This fixed foot of a palletizing robot holds the waist reducer, takes in all cables and stands on a plate with M20 threads at (235, ±315), (-235, ±315) and (-325, ±150) mm from the turning axis. Heights count from that plate: the reducer's 380 mm case hangs from a 450 mm flange whose underside lies 165 mm up, with sixteen M12 screws on a 424 mm circle; below it eleven lines loop at 200 mm radius and leave in front by a 480 x 142 mm connector panel; a stop lever, 38.1 mm thick, swings ±20° on a 20 mm pin, 62 mm up and 320 mm to the right; 250 to 330 mm out the turntable's stop lug passes, so nothing may rise above 190 mm; at the waist's zero an 8 mm gauge pin comes down through the turntable into this foot, 275 mm out and 65° to the left of the front. In dusty halls it bears 14 kN of weight, 27 kN m of overturning and, in a crash, 160 kN on the lever's tip; we need 300 a year.

A drum, a cable box, a lever pocket and six feet in one piece call for a casting. At 300 a year, sand moulds with three cores suit it, in ductile iron because the stop lever strikes it.

The drum is 600 mm across with a 15 mm wall. Overturning gives 27,000,000 / (π x 292² x 15) = 7 MPa before openings, so pouring and stiffness set the wall, not strength. Each foot is a boss 64 mm across and 32 mm high that widens into the drum.

The reducer is centred by a 380 mm bore, and its flange lies in a 452 mm recess with 1 mm of room all round. The drum's wall runs on behind the connector box, so the box doesn't cut the load path. The lever's pocket leaves 1.5 mm on each side, and its flanks stop the lever at 20°. A first casting has to prove them in a crash.

CAD program (CadQuery, mm):

```python
"""Base."""

import math
import cadquery as cq

BASE_FRONT = 180  # the way the robot's arm points at the waist's zero: to -x, away from the connector panel
PITCH = {5: 0.8, 8: 1.25, 12: 1.75}
CLEARANCE = {20: 22}
LEAD_IN = 0.8
ZERO_PIN = 8  # each axis is mastered with a gauge pin through two reamed holes
FOOT_FLANGE, DRUM_R, DRUM_TOP, BASE_WALL = 26, 300, 160, 15
COLLAR_R, COLLAR_TOP, WAIST_SEAT = 245, 205, 165
BASE_BOLTS = [(235, 315), (235, -315), (-235, 315), (-235, -315), (-325, 150), (-325, -150)]
FOOT_R, FOOT_TOP, FOOT_ROOT = 32, 32, (275, 75)  # each foot widens into the drum: distance from the axis, radius
POCKET_Y, POCKET_WIDTH, POCKET_TOP = 368, 140, 155
ZERO_R, ZERO_ANGLE, MARK_R, MARK_TOP = 275, -115, 20, 188  # the waist's zero: a reamed hole in the turntable, over one in a boss of the base; the stop lug's pads pass over the boss
LEVER_Y, LEVER_Z, LEVER_LENGTH, LEVER_FOOT, LEVER_TIP, LEVER_CORNER, LEVER_SWING, LEVER_PIN = -320, 62, 168, 24, 14, 4, 20, (20, 90)
LEVER_PLAY, LEVER_COVER_SCREWS = 1.5, [(-60, -356), (60, -356)]
COVER_Z = 54
COVER_SCREWS = [(x, y) for x in (-57, 0, 57) for y in (-36, 36)]
BOX_X, BOX_WIDTH, BOX_ROOF = 468, 490, 135
PANEL_Z = 80
PANEL_SCREWS = [(x, y) for x in (-230, -115, 0, 115, 230) for y in (-62, 62)]
SOCKET_HOLE = (112, 36)
SOCKET_SCREWS = [(x, y) for x in (-65, 65) for y in (-16, 16)]
EARTH_AT = (436, 200)
NOTCHES = 16
BOSS = 38.1
REDUCER_CASE, REDUCER_FLANGE, REDUCER_SCREWS = 190, 225, 212  # radii
BASE_FRAME = (302, 69)


def polar(r, angle):
    return r * math.cos(math.radians(angle)), r * math.sin(math.radians(angle))


def circle_of(r, count, start=0):
    return [polar(r, start + 360 * k / count) for k in range(count)]


def top(z, x=0, y=0):
    return cq.Plane((x, y, z), (1, 0, 0), (0, 0, 1))


def flank(side, y, x=0, z=0):
    """A face that looks to the left (side 1) or right (side -1)."""
    return cq.Plane((x, y, z), (1, 0, 0), (0, side, 0))


def front(x, y=0, z=0):
    return cq.Plane((x, y, z), (0, 1, 0), (1, 0, 0))


def belt(plane, *circles):
    """The outline that a belt takes anticlockwise round circles (x, y, r)."""
    normals = [
        math.atan2(b[1] - a[1], b[0] - a[0]) - math.acos((a[2] - b[2]) / math.dist(a[:2], b[:2]))
        for a, b in zip(circles, circles[1:] + circles[:1])
    ]
    wire = cq.Workplane(plane)
    for k, (x, y, r) in enumerate(circles):
        start, sweep = normals[k - 1], (normals[k] - normals[k - 1]) % math.tau
        a, m, b = [(x + r * math.cos(start + f * sweep), y + r * math.sin(start + f * sweep)) for f in (0, 0.5, 1)]
        wire = wire.lineTo(*a) if k else wire.moveTo(*a)
        wire = wire.threePointArc(m, b)
    return wire.close()


def spin(*corners):
    """Revolves a half section (r, z) about the z axis."""
    return cq.Workplane("XZ").polyline(corners).close().revolve(360, (0, 0, 0), (0, 1, 0))


def drilled(plane, spots, d, depth, pitch=0):
    """The tools for holes with a drill point; with a pitch, the drill goes on below the thread."""
    steps = [(0, 0.5), (d / 2, 0.5), (d / 2, -depth)]
    if pitch:
        d = round(d - pitch + 0.01, 1)
        steps += [(d / 2, -depth), (d / 2, -depth - 2 * pitch)]
        depth += 2 * pitch
    tool = spin(*steps, (0, -depth - 0.3 * d)).val()
    return cq.Workplane(plane).pushPoints(spots).eachpoint(lambda loc: tool.moved(loc), True)


def tapped(plane, spots, size, depth):
    return drilled(plane, spots, size, depth, PITCH[size])


SIDES = (1, -1)
POCKET_FACES = [flank(s, s * POCKET_Y, z=COVER_Z) for s in SIDES]
PANEL_FACE = front(BOX_X, z=PANEL_Z)
BOX_SIDE = flank(-1, -BOX_WIDTH / 2, BOX_X - 72, PANEL_Z)
BASE_FRAME_FACE, LEVER_FACE = front(BASE_FRAME[0], z=BASE_FRAME[1]), flank(-1, -POCKET_Y, z=LEVER_Z)
MARK_AT = polar(ZERO_R, BASE_FRONT + ZERO_ANGLE)
LEVER_HEAD = (LEVER_TIP - LEVER_CORNER, LEVER_LENGTH - LEVER_CORNER)  # from the pivot to the centre of a corner

# foot flange and feet
base = (
    cq.Workplane(top(6))
    .polyline([(275, -352), (275, 352), (-270, 352), (-362, 190), (-362, -190), (-270, -352)])
    .close()
    .extrude(FOOT_FLANGE - 6)
    .edges("|Z")
    .fillet(35)
)
root, root_r = FOOT_ROOT
for x, y in BASE_BOLTS:
    reach = root / math.hypot(x, y)
    base = base.union(belt(top(3), (x, y, FOOT_R + 2), (x * reach, y * reach, root_r)).extrude(FOOT_TOP - 5))
    base = base.union(cq.Workplane(top(0, x, y)).circle(FOOT_R).extrude(FOOT_TOP))

# drum and collar
drum = (
    spin((0, 6), (DRUM_R, 6), (DRUM_R - 3, DRUM_TOP), (0, DRUM_TOP))
    .faces(">Z")
    .edges()
    .fillet(10)
    .union(cq.Workplane(top(DRUM_TOP)).circle(COLLAR_R).extrude(COLLAR_TOP - DRUM_TOP))
    .edges(
        cq.selectors.BoxSelector(
            (-COLLAR_R - 15, -COLLAR_R - 15, DRUM_TOP - 5), (COLLAR_R + 15, COLLAR_R + 15, DRUM_TOP + 5), boundingbox=True
        )
    )
    .fillet(4)
)
base = base.union(drum)

# side pockets
base = base.union(
    cq.Workplane(top(6)).rect(POCKET_WIDTH, 2 * POCKET_Y).extrude(POCKET_TOP - 6).edges("|Z").fillet(3)
)
for x in (-108, 108):
    base = base.union(
        cq.Workplane(front(x - 12))
        .polyline([(-338, 20), (338, 20), (330, 140), (-330, 140)])
        .close()
        .extrude(24)
        .edges("|X and >Z")
        .fillet(8)
    )

# zero boss
base = base.union(cq.Workplane(top(DRUM_TOP - 10, *MARK_AT)).circle(MARK_R).extrude(MARK_TOP - DRUM_TOP + 10))

# connector box; the drum's wall runs on behind it
base = base.union(
    cq.Workplane(top(6, (150 + BOX_X) / 2)).rect(BOX_X - 150, BOX_WIDTH).extrude(POCKET_TOP - 6).edges("|Z").fillet(4)
)
cavity = (
    cq.Workplane(top(21, (200 + BOX_X - 12) / 2))
    .rect(BOX_X - 12 - 200, BOX_WIDTH - 24)
    .extrude(BOX_ROOF - 21)
    .edges("|Z")
    .fillet(6)
    .cut(cq.Workplane(top(20)).circle(DRUM_R).extrude(BOX_ROOF - 19))
    .cut(cq.Workplane(top(20, BASE_FRAME[0] / 2)).rect(BASE_FRAME[0], 160).extrude(BOX_ROOF - 19))
)
base = base.cut(cavity)
base = base.cut(cq.Workplane(PANEL_FACE).rect(436, 104).extrude(400 - BOX_X).edges("|X").fillet(8))

# inside of the drum
base = base.cut(
    spin(
        (0, 0),
        (DRUM_R - BASE_WALL, 0),
        (DRUM_R - BASE_WALL - 3, DRUM_TOP - BASE_WALL),
        (REDUCER_FLANGE + 20, DRUM_TOP - BASE_WALL),
        (REDUCER_FLANGE + 5, 128),
        (0, 128),
    )
    .faces(">Z")
    .edges(cq.selectors.RadiusNthSelector(-1))
    .fillet(8)
)
base = base.cut(cq.Workplane(top(100)).circle(REDUCER_CASE - 3).extrude(COLLAR_TOP - 100))

# windows
base = base.cut(cq.Workplane(BASE_FRAME_FACE).rect(*SOCKET_HOLE).extrude(-40).edges("|X").fillet(3))
base = base.cut(cq.Workplane(flank(-1, 0, z=COVER_Z)).rect(92, 52).extrude(-POCKET_Y).edges("|Y").fillet(8))

# boss and pocket of the stop lever
base = base.union(cq.Workplane(flank(-1, -DRUM_R + 5, z=LEVER_Z)).circle(LEVER_FOOT).extrude(-29))
swing = math.radians(LEVER_SWING)
head_x = LEVER_HEAD[0] * math.cos(swing) + LEVER_HEAD[1] * math.sin(swing)
head_z = LEVER_Z + LEVER_HEAD[1] * math.cos(swing) - LEVER_HEAD[0] * math.sin(swing)
swung = [(s * head_x, head_z, LEVER_CORNER) for s in SIDES]
lever_y, lever_room = LEVER_Y - BOSS / 2 - LEVER_PLAY, BOSS + 2 * LEVER_PLAY
base = base.cut(
    belt(flank(-1, lever_y), (0, LEVER_Z, LEVER_FOOT), *swung)
    .extrude(-lever_room)
    .union(cq.Workplane(flank(-1, lever_y, z=LEVER_Z)).circle(LEVER_FOOT + 3).extrude(-lever_room))
)
base = base.cut(cq.Workplane(BOX_SIDE).rect(88, 48).extrude(-20).edges("|Y").fillet(8))

# machined seats, each with a lead-in
seat_r = REDUCER_FLANGE + 1
base = base.cut(
    spin(
        (0, COLLAR_TOP + 1),
        (seat_r + LEAD_IN + 1, COLLAR_TOP + 1),
        (seat_r, COLLAR_TOP - LEAD_IN),
        (seat_r, WAIST_SEAT),
        (REDUCER_CASE + LEAD_IN, WAIST_SEAT),
        (REDUCER_CASE, WAIST_SEAT - LEAD_IN),
        (REDUCER_CASE, WAIST_SEAT - 39),
        (0, WAIST_SEAT - 39),
    )
)

holes = [
    drilled(top(FOOT_TOP), BASE_BOLTS, CLEARANCE[20], FOOT_TOP + 1),
    tapped(top(WAIST_SEAT), circle_of(REDUCER_SCREWS, NOTCHES, 180 / NOTCHES), 12, 27),
    drilled(top(MARK_TOP), [MARK_AT], ZERO_PIN, 20),
    tapped(top(POCKET_TOP), [EARTH_AT], 8, 23),
    tapped(PANEL_FACE, PANEL_SCREWS, 5, 15),
    *(tapped(face, COVER_SCREWS, 5, 15) for face in [*POCKET_FACES, BOX_SIDE]),
    tapped(BASE_FRAME_FACE, SOCKET_SCREWS, 5, 12),
    drilled(LEVER_FACE, [(0, 0)], LEVER_PIN[0], LEVER_PIN[1] + 14),
    tapped(top(POCKET_TOP), LEVER_COVER_SCREWS, 5, 12),
]
for hole in holes:
    base = base.cut(hole)

result = base
```
